A battery box in the front of a bench robot needs a lid that stays shut while the arm moves, yet opens with a fingernail about once a year; 2,000 are needed annually, for indoor use. Measured from the ledge on which the lid rests, its recess is 60 × 61 mm and 1.5 mm deep; below it the box's side walls stand 58.8 mm apart, each with a 12 mm wide window at mid-height whose edge toward the lid lies 9 mm down, and the cell holder leaves 5 mm free inside each wall. At the top, a notch 11 mm wide runs 9 mm past the recess, with its floor 0.8 mm above the ledge.

Tool-free opening and a yearly cycle suit a one-piece moulding with its own springs. ABS bends far enough for that.

The plate is 59.5 × 60.5 mm and 1.5 thick, so it lies flush with about 0.3 mm of play. Two arms, 10 mm wide and 1.2 thick, reach down inside the side walls, and their barbs catch the windows' edges. Passing the wall bends an arm by about 0.6 mm, a strain of 1.5 × 1.2 × 0.6/9² = 1.3%. Sharp roots would about double the strain there, to where ABS yields, so each root has a radius of 0.3 mm; on the outer side, which is stretched, that keeps the peak to about 1.5 × 1.3 = 2%. The radius just fills the gap to the wall, but the barbs centre the lid, and even 0.2 mm off centre it would lift an edge by less than 0.1 mm. The barbs' backs slant at 45°, so a pull of about 25 N in line with the arms, still to be tested, frees them. A nail at the tab tips the lid on its lower edge, 64 mm away against the arms' 30 mm, and so needs about 25 × 30/64 = 12 N.

A tab 10 mm wide overhangs the notch, with 1.7 mm under it for a nail. It is 2 mm thick, more than the plate, and is gated at its free end. Three small pips give grip. Slides form the barbs.

The part in build123d (millimetres):

```python
"""Hatch. z = 0 is the ledge, and z points out of the box; y points up to the notch, from 3.5 above the recess's middle."""

import math
from functools import cache
from build123d import *

UP, DOWN = (0, 0, 1), (0, 0, -1)


def top(z):
    return Plane.XY.offset(z)


def slope(angle):
    return math.tan(math.radians(angle))


CORE_DRAFT = 2
BEZEL = 1.5
BOX_WIDE = 62
BOX_HIGH = 63
BOX_WALL = 1.6
BOX_Y = -3.5
BARB = 0.75
HATCH_LEDGE = 0.6
LATCH_WIDE = 11
CATCH_WIDE = 10
CATCH_THICK = 1.2
CATCH_DEPTH = 9
CATCH_ROOT = 0.3
NOTCH_FLOOR, NAIL_GAP, PULL_THICK, PULL_LENGTH, PIP = 0.8, 1.7, 2, 5, (1.8, 0.4)


def spin(points, mode=Mode.ADD, at=(0, 0)):
    """Revolves an outline of (radius, z) about an upright axis."""
    with BuildSketch(Plane.XZ.shift_origin((at[0], 0, 0)).offset(-at[1])) as outline:
        Polygon(*points, align=None)
    return revolve(outline.sketch, Axis((*at, 0), (0, 0, 1)), mode=mode)


def boss(spots, r, tip, root, mode=Mode.ADD, angle=CORE_DRAFT):
    """Drafted round bosses or cores, r at the tip and wider at the root."""
    for spot in spots:
        spin([(0, tip), (r, tip), (r + abs(root - tip) * slope(angle), root), (0, root)], mode, spot)


def block(x0, x1, y0, y1, z0, z1, mode=Mode.ADD):
    with Locations(((x0 + x1) / 2, (y0 + y1) / 2, (z0 + z1) / 2)):
        Box(abs(x1 - x0), abs(y1 - y0), abs(z1 - z0), mode=mode)


def oblong(face, x0, x1, y0, y1, corner=0.0):
    with BuildSketch(face) as plan:
        with Locations(((x0 + x1) / 2, (y0 + y1) / 2)):
            RectangleRounded(x1 - x0, y1 - y0, corner) if corner else Rectangle(x1 - x0, y1 - y0)
    return plan.sketch


def taper(plan, way, length, angle, mode=Mode.ADD):
    """Extrudes a sketch along way, narrowing by the draft angle."""
    root = Plane(plan.face().center(), z_dir=way)
    with BuildPart() as prism:
        extrude(plan, length, dir=way)
        draft([f for f in prism.faces() if abs(f.normal_at().dot(root.z_dir)) < 0.1], root, angle)
    return add(prism.part, mode=mode)


def level(part, z):
    """The edges that lie at height z."""
    return ShapeList(e for e in part.edges() if all(abs((e @ t).Z - z) < 1e-3 for t in (0, 0.4, 1)))


def box_outline(inset, z):
    return oblong(top(z), inset - BOX_WIDE / 2, BOX_WIDE / 2 - inset, BOX_Y - BOX_HIGH / 2 + inset, BOX_Y + BOX_HIGH / 2 - inset, max(2.5 - inset, 0.9))


def barb(x, y, z, wide, ramp, back):
    """A catch that stands out from x and leads in from below. Its back slants by so many degrees, and bears on an edge at z."""
    out, tip = math.copysign(1, x), z - (BARB - 0.15) * slope(back)
    with BuildSketch(Plane.XZ.offset(-y)) as tooth:
        Polygon((x - out * 0.3, z + 0.45 * slope(back)), (x + out * BARB, tip), (x + out * BARB, tip - 0.5), (x - out * 0.3, z - ramp), align=None)
    extrude(tooth.sketch, wide / 2, both=True)


@cache
def hatch_skin():
    gap, edge = BOX_WALL - HATCH_LEDGE + 0.25, BOX_Y + BOX_HIGH / 2 - BOX_WALL
    face, pull_top = BOX_WIDE / 2 - BOX_WALL - 0.3, NOTCH_FLOOR + NAIL_GAP + PULL_THICK
    with BuildPart() as hatch:
        taper(box_outline(gap, BEZEL), DOWN, BEZEL, CORE_DRAFT)
        taper(oblong(top(BEZEL), 0.5 - LATCH_WIDE / 2, LATCH_WIDE / 2 - 0.5, edge - 2, edge + PULL_LENGTH, 1), UP, pull_top - BEZEL, CORE_DRAFT)  # pull tab
        boss([(0, edge - 4.5), (-4, edge - 7), (4, edge - 7)], PIP[0] / 2, BEZEL + PIP[1], BEZEL - 0.1, angle=30)  # grip pips
        for side in (1, -1):  # snap arms
            low, high = sorted((side * face, side * (face - CATCH_THICK)))
            taper(oblong(top(0.5), low, high, BOX_Y - CATCH_WIDE / 2, BOX_Y + CATCH_WIDE / 2), DOWN, CATCH_DEPTH + 4, 0.5)
            barb(side * face, BOX_Y, -CATCH_DEPTH, CATCH_WIDE - 1, 3.2, 45)  # the two let go at about 25 N in line with them, or 12 N at the tab
        fillet([e for e in level(hatch, 0) if abs(e.center().X) < face + 0.1 and abs(e.center().Y - BOX_Y) < CATCH_WIDE], CATCH_ROOT)  # round the arms' roots, against cracks
    return hatch.part


with BuildPart() as hatch:
    add(hatch_skin())
    rim = level(hatch, 0).sort_by(Axis.Y)[-1].center().Y
    block(-LATCH_WIDE, LATCH_WIDE, rim + BEZEL * slope(CORE_DRAFT), rim + 2 * PULL_LENGTH, BEZEL, NOTCH_FLOOR + NAIL_GAP, Mode.SUBTRACT)  # a nail gets under the tab

result = hatch.part
```
